Each folding propeller blade of a spray drone swings on one of these. The blade must turn stiffly by hand, however hard its bolt is tightened.

- Stack on the pivot, between the hub's top and a clamp plate: friction washer 1 mm, blade root 14 mm, friction washer 1 mm, wave washer.
- The wave washer is 1.6 mm high when free, and gives the wanted 150 N when pressed to 0.7 mm.
- Bores of blade and friction washers: 12.1 mm; the blade's widens by its draft to 12.3 mm at the end away from the hub.
- An M8 bolt runs through everything and clamps plate to hub.
- At 2,600 rpm the blade pulls outward with 8.9 kN.
- Wet, with spray chemicals.
- 160,000 a year.

The bolt must clamp something other than the blade. So the bush stands between hub and plate as a solid distance piece, and the room that its length leaves for the spring sets the friction: 1 + 14 + 1 + 0.7 = 16.7 mm. An error of 0.1 mm would change the spring's travel of 0.9 mm by a ninth, so both ends are ground. An error in the blade root's 14 mm counts just as much, and that can't be ground away: the root is moulded of PA6-GF30, which holds about 0.1 mm and swells by about as much again in the wet. With both, the spring is pressed to 0.5 mm and gives about 180 N. The blade then turns more stiffly, but the spring, of 0.3 mm strip, isn't yet flat.

The outside is 12 mm, for a running fit in the 12.1 mm bores, and the bore is 8.2 mm for the M8 bolt. That leaves a wall of 1.9 mm. The blade's pull bends the bush by about 8.9 kN × 16.7 / 8 = 18.6 N m; over 133 mm³ that is 140 MPa, without counting the bolt inside. The bolt's clamp weighs more: at 25 N m, usual for class 8.8, it is about 16 kN, or 260 MPa on the bush's 60 mm². Together that makes 400 MPa. Soft 304 yields at about 205 MPa, so a bush of it would shorten and press the spring harder. The tube therefore has to be hard-drawn, with a proof stress of at least 500 MPa, and the bolt is set to 25 N m.

"However hard" is still missed, though. Hub and plate are of 6061-T6 aluminium, which yields at about 275 MPa, and a class 8.8 bolt can pull about 21 kN before it yields itself. That is 350 MPa under the bush's ends, which would sink in and press the spring harder. To meet the need, the bush must grow to 14 mm outside, and the bores of blade and washers by as much: the 350 MPa then fall to 210 MPa. Until then, the bolt needs a torque wrench wherever a blade is changed.

It is sawn from hard-drawn 304 tube, which brings both diameters with it and doesn't rust in the wet. A wall of 1.9 mm isn't a stock size, so the tube is drawn to order, about 3 km a year. Tumbling rounds the edges that would scrape the blade.

CAD program (FreeCAD, mm):

```python
"""Blade bush."""

import FreeCAD as App
import Part
from FreeCAD import Vector

ROOT_THICK = 14
WAVE_PRESSED = 0.7
BUSH_HIGH = ROOT_THICK + 2 + WAVE_PRESSED  # the root, two friction washers, and the wave washer as it is pressed
d = 12
bore = 8.2
high = BUSH_HIGH

ring = Part.makeCylinder(d / 2, high)
ring = ring.cut(Part.makeCylinder(bore / 2, high))

result = ring
Part.show(result)
```
